Scored balls wait in a tray behind the goal of a children's football table, and players fetch them through the table's outer end wall. The wall is 312 mm long and 62 mm high; its top joins a 9 mm board that leans inward by 22°. Measured from the wall's lower edge, the tray's floor lies 9 mm below it, and the tray's hood ends 53 mm above it. The tray is 114 mm wide at the wall. A ball is 36 mm across, and must stay in by itself yet come out with two fingers of a child or an adult. The table is for dry rooms, and 100,000 walls are needed a year.

A ball at rest has its centre about 9 mm above the wall's lower edge. The opening starts at 13 mm, so the lip stands higher than the centre and the ball cannot roll out.

The opening ends at 53 mm, level with the hood. Its height of 40 mm lets the ball through with 4 mm to spare. The width of 88 mm leaves 26 mm for a finger on each side of the ball. Fully rounded ends of 20 mm radius have no corners to catch a hand, and suit a router.

That leaves 13 mm of board below and 9 mm above. The board is 9 mm foil-faced MDF, like the one it joins. The corner turns through 22°, so its upper edge is mitred at 11°. It is sawn as a strip, and then the opening is routed.

The part in CadQuery (millimetres):

```python
"""End wall. It lies with its outer face up at z = 0, and x runs from its upper edge (x = 0) to its lower edge (x = 62).
Sizes named _Z are heights from the table's feet; the wall's lower edge is at SIDE_Z."""

from math import radians, tan
import cadquery as cq

WIDTH = 336
SIDE_T = 12
SIDE_Z = 98
INSIDE = WIDTH - 2 * SIDE_T
KNEE_Z = 160
SLOPE = 68
OPENING_W, OPENING_H, OPENING_Z = 88, 40, 131
BOARD_T = 9
KNEE_MITRE = BOARD_T * tan(radians((90 - SLOPE) / 2))


def mitred(width, first, second):
    """Section of a board: its face runs from the origin, and its back is shorter by the two mitres."""
    return [(0, 0), (first, -BOARD_T), (width - second, -BOARD_T), (width, 0)]


END_WALL = mitred(KNEE_Z - SIDE_Z, KNEE_MITRE, 0)

wall = cq.Workplane("XZ").polyline(END_WALL).close().extrude(INSIDE / 2, both=True)

opening = (
    cq.Workplane("XY")
    .center(KNEE_Z - OPENING_Z, 0)
    .slot2D(OPENING_W, OPENING_H, 90)
    .extrude(-BOARD_T)
)

result = wall.cut(opening)
```
